A carrier's wheel beam rocks 1.3° each way on spherical plain bearings, and this part shuts a bearing's 47 mm outer ring into its housing against 1.6 kN along the axis. With the bearing's axis and the housing's open face as datum, the ring ends flush with that face, the ball stands 2 mm proud of it, and a 34 mm clamping washer follows the ball and must stay free; the housing is 86 mm across, with four holes for M6 screws on a 72 mm circle. Yearly need: 240, for a dry hall.

All this part has to do is overlap the ring without touching what moves inside it. A flat washer, laser-cut from 3.04 mm S235, is enough; nothing needs turning.

- **Bore, 42 mm:** it covers 2.5 mm of the ring all round and leaves 4 mm round the 34 mm washer.
- **Outside, 86 mm:** it matches the housing, so the screw holes keep a full edge.
- **Holes, 6.6 mm:** the M6 screws pass through keeper and housing together.

The ring pushes about 14 mm inside the screw circle. Only four screws hold the keeper, so it bends most across a diameter midway between them. On each half, the screws' 800 N acts 25.5 mm from that line and the ring's 800 N acts 14.2 mm from it, which leaves 800 N x 11.3 mm = 9,040 Nmm. Over two sections 22 mm wide that gives 205 N of bending per millimetre width, or 6 x 205 / 3.04² = 133 MPa. The bore's edge may see half as much again, 200 MPa. That is still below the yield of 235 MPa, so the 3.04 mm sheet holds.

The model, in CadQuery:

```python
"""Pivot keeper. Shuts the bearing's outer ring in its housing.
The housing's open face is at z = -18, and the keeper lies below it."""

import cadquery as cq

T3 = 3.04
CLEAR = {3: 3.4, 4: 4.5, 5: 5.5, 6: 6.6, 8: 9, 10: 11, 12: 13.5}  # ISO 273, medium
BALL_RING_W = 18
HOUSING_FLANGE = 86
HOUSING_PCD = 72
HOUSING_MOUTH = 42

keeper = (
    cq.Workplane("XY", origin=(0, 0, -BALL_RING_W - T3))
    .circle(HOUSING_FLANGE / 2)
    .circle(HOUSING_MOUTH / 2)
    .extrude(T3)
    .faces(">Z")
    .workplane()
    .polarArray(HOUSING_PCD / 2, 45, 360, 4)
    .hole(CLEAR[6])
)

result = keeper
```
